A planter feels the height of the ridge with a roller on an arm, which works a hydraulic valve. This part carries arm and valve together; tilting it changes the planting depth.

Datum is its own pivot, with x to the rear and z up, in mm:

- pivot (0, 0): a flanged bush of 16 mm outside, 10 mm long below its flange, on a fixed screw
- roller arm's pivot (40, 6): screw with an M10 thread 10 mm long
- arm's stop pin (40, 38): 10 mm, pressed in
- valve: M6 screws at (85, 54) and (125, 74), reaching 10 mm in
- depth cable (160, 44): wire end of up to 6 mm, pulling up with about 40 N
- end block of a second cable, 14 mm across, welded on at (2, 74)

It tilts 12.6 degrees, in mud and spray. 300 a year.

Six things must keep their places to one another while the whole tilts, so one flat plate carries them all. It is laser-cut from S235; the fitted and threaded holes are finished in a jig.

Ten millimetres of thickness suits every neighbour at once. It is the bush's length below its flange, one full diameter of thread for the M10 pivot, and the reach of the valve's M6 screws.

The outline is a taut line round the outer points: 14 mm radius at the two pivots, 11 at the cable block, 10 at the far valve screw and 9 at the depth cable. There are no inside corners to hold mud.

The stop pin's hole is 9.98 mm for a press fit. The depth cable's hole is 6.6 mm, so the wire end can turn as the plate tilts.

CAD program (build123d, mm):

```python
"""Depth rocker, drawn flat about its own pivot: x runs to the rear, y is the brief's z, and z runs through the plate from the face at the bush's flange.
ROCKER, SENSOR and the other places named below are measured on the whole machine; the pivot's place is taken off them."""

from math import acos, atan2, cos, degrees, dist, radians, sin
from build123d import *

def polar(r, angle, about=(0, 0)):
    return (about[0] + r * cos(radians(angle)), about[1] + r * sin(radians(angle)))


def heading(a, b):
    return degrees(atan2(b[1] - a[1], b[0] - a[0]))


def plus(a, b):
    return (a[0] + b[0], a[1] + b[1])


def minus(a, b):
    return (a[0] - b[0], a[1] - b[1])


LINK = 10
EYE = 14
BUSH_D = 16
STOP_PIN = 10
TIGHT = 0.02
STOP_HOLE = STOP_PIN - TIGHT
CLEAR = {3: 3.4, 4: 4.5, 5: 5.5, 6: 6.6, 8: 9, 10: 11, 12: 13}
ROCKER = (102, 256)
SENSOR = (142, 262)
VALVE_SCREWS, SPOOL_OUT = [(-20, -10), (20, 10)], 55
SENSOR_STOP = 32
FINGER_R = 10
FINGER_L = 58
FINGER_TIP = plus(SENSOR, (0, FINGER_L + FINGER_R))
HEIGHT_VALVE = plus(SENSOR, (FINGER_R + SPOOL_OUT, FINGER_L))
ROCKER_CABLE = (262, 300)
LIFT_STOP = plus(FINGER_TIP, (-38, 0))


def wrap(*circles):
    """The outline that a string takes round circles (x, y, r), anticlockwise; a negative r is a hollow."""
    normals = [heading(a, b) - degrees(acos(max(-1, min(1, round((a[2] - b[2]) / dist(a[:2], b[:2]), 12))))) for a, b in zip(circles, circles[1:] + circles[:1])]
    edges = []
    for k, (c, after) in enumerate(zip(circles, circles[1:] + circles[:1])):
        turn = (normals[k] - normals[k - 1]) % 360 - (360 if c[2] < 0 else 0)
        if c[2]:
            edges.append(Edge.make_three_point_arc(*(polar(c[2], normals[k - 1] + turn * t, c) for t in (0, 0.5, 1))))
        a, b = polar(c[2], normals[k], c), polar(after[2], normals[k], after)
        if dist(a, b) > 1e-4:
            edges.append(Edge.make_line(a, b))
    return Face(Wire(edges))


def slab(face, z0, z1, mode=Mode.ADD, on=Plane.XY, taper=0):
    """Extrudes a sketch from z0 to z1 above a plane."""
    face = face if face.normal_at().Z * (z1 - z0) > 0 else -face
    extrude(on.offset(z0) * face, abs(z1 - z0), taper=taper, mode=mode)


def rounds(d, places, z0, z1, mode=Mode.ADD, on=Plane.XY):
    """Round bosses, or holes, from z0 to z1 above a plane."""
    with Locations(*(on * Pos(*p, (z0 + z1) / 2) for p in places)):
        Cylinder(d / 2, abs(z1 - z0), mode=mode)


def holes(d, places, z0=-1000, z1=1000, on=Plane.XY):
    rounds(d, places, z0, z1, Mode.SUBTRACT, on)


O = [(0, 0)]

sensor, valve, cable = (minus(q, ROCKER) for q in (SENSOR, HEIGHT_VALVE, ROCKER_CABLE))
with BuildPart() as p:
    slab(wrap((0, 0, EYE), (*sensor, EYE), (*cable, 9), (*plus(valve, VALVE_SCREWS[1]), 10), (*minus(LIFT_STOP, ROCKER), 11)), 0, LINK)
    holes(BUSH_D, O)
    holes(10, [sensor])
    holes(STOP_HOLE, [plus(sensor, (0, SENSOR_STOP))])
    holes(6, [plus(valve, s) for s in VALVE_SCREWS])
    holes(CLEAR[6], [cable])

result = p.part
```
